The door of an electrical switch box must snap shut, open by a sideways push of a finger, and take a padlock. The part to design is the sliding latch.

- Datum: the right-hand guide stud; x right, y to the rear.
- Two fixed studs at x = 0 and −72 have journals of 6 mm diameter, with 2.5 mm between collar and clip.
- The shut door's outer face is at y = −24, and it is 1.5 mm thick. Its slot runs from x = −18 to 12; the door is solid below the slot.
- The latch slides up to 5 mm to the left. A tension spring of about 7 N pulls it back to the right; the spring's hook sits at x = 51, y = 0, 5.6 mm below the middle of the latch's sheet.
- The padlock has a 6 mm shackle and must bar the door by itself.
- Indoor use, greased once at assembly, 2,000 a year.

A flat slide suits the 2.5 mm left on the studs, so I take 2.28 mm S235, laser-cut, with one small bend for the spring, and zinc plated. Two slots, 6.2 mm wide, run on the studs and stop the latch after 5 mm.

The nose passes through the door's slot. Its barb lies over the slot's right edge by 3.5 mm, so the 5 mm of travel frees it with 1.5 mm to spare. There is 1.2 mm between barb and door, which lets the barb spring back when the door is pressed home. The nose tapers towards its tip, and the closing door pushes it aside on that slope.

The 8 mm padlock hole is in the nose, 13 mm in front of the door. A shackle there stands before the solid metal below the slot, so the door can move out by 11 mm at most, even when the latch is pushed over.

The spring's tab leans away from the pull. The hook slides to its root and not off its end.

CAD program (build123d, mm):

```python
"""Latch. The closing door pushes it aside; its barb then springs over the edge of the door's slot."""

from build123d import *

X = [1, 0, 0]
Z = [0, 0, 1]
PLATE = 2.28
PLAY = 0.2
SLOT_X = (-13, 17)
LATCH_PLAY = 1.2
JOURNAL_D = 6
HOOK_RISE = 5.6
PADLOCK_D = 8
LATCH_X, LATCH_Y, LATCH_TRAVEL = 5, 24, 5
LATCH_GUIDES = [LATCH_X, LATCH_X - 72]
LATCH_SPRING = 51


def outline(*corners):
    """A closed outline; a corner is (x, y), or (x, y, radius)."""
    with BuildSketch() as sketch:
        Polygon(*[c[:2] for c in corners], align=None)
        for x, y, radius in (c for c in corners if len(c) == 3):
            fillet(sketch.vertices().sort_by_distance((x, y, 0))[0], radius)
    face = sketch.face()
    return face if face.normal_at().Z > 0 else -face


def fold(plane, path, t, length, radius=None):
    """Adds bent sheet: path is its middle line on the plane, radius the inside one (or one for each bend)."""
    radii = radius if isinstance(radius, list) else [radius or t] * (len(path) - 2)
    points, corners = [Vector(p) for p in path], []
    for way in (1, -1):  # out along one face, back along the other
        normals = [(b - a).normalized().cross(Vector(0, 0, 1)) for a, b in zip(points[::way], points[::way][1:])]
        for point, a, b, r in zip(points[::way], normals[:1] + normals, normals + normals[-1:], [0, *radii, 0][::way]):
            x, y, _ = point + (a + b) * t / 2 / (1 + a.dot(b))
            corners.append((x, y, r + t * (a.cross(b).Z > 0)) if r else (x, y))
    extrude(plane * outline(*corners), amount=length, dir=plane.z_dir)


def spring_tab(end, pull, plate, root, radius=None):
    """Adds a narrow tab that leans away from a spring's pull; plate is the way from the spring's end to the plate."""
    knee = 3.3
    plane = Plane(end, x_dir=pull, z_dir=Vector(pull).cross(Vector(plate)))
    fold(plane.offset(-2), [(knee + root, HOOK_RISE), (knee, HOOK_RISE), (1, -7.5)], PLATE, 4, radius)


def holes(points, d):
    with Locations(*points):
        Circle(d / 2, mode=Mode.SUBTRACT)


def slot(start, end, width):
    SlotCenterPoint((Vector(start) + Vector(end)) / 2, end, width, mode=Mode.SUBTRACT)


shank, barb, end = SLOT_X[1] - LATCH_X - 0.5, -LATCH_Y - LATCH_PLAY, LATCH_SPRING - 1.5
tail = LATCH_GUIDES[1] - LATCH_X - 8
with BuildPart() as latch:
    with BuildSketch():
        add(outline((-6, -52, 4), (7, -52, 4), (shank + 4, barb - 3, 2), (shank + 4, barb), (shank, barb), (shank, -8, 3),
                    (end, -8, 3), (end, 8, 3), (tail, 8, 3), (tail, -8, 3), (-6, -8, 5)))
        holes([(2.5, -37)], PADLOCK_D)
        for x in LATCH_GUIDES:
            slot((x - LATCH_X, 0), (x - LATCH_X + LATCH_TRAVEL, 0), JOURNAL_D + PLAY)
    extrude(amount=PLATE)
    spring_tab((LATCH_SPRING, 0, PLATE / 2 - HOOK_RISE), X, Z, -9)

result = latch.part
```
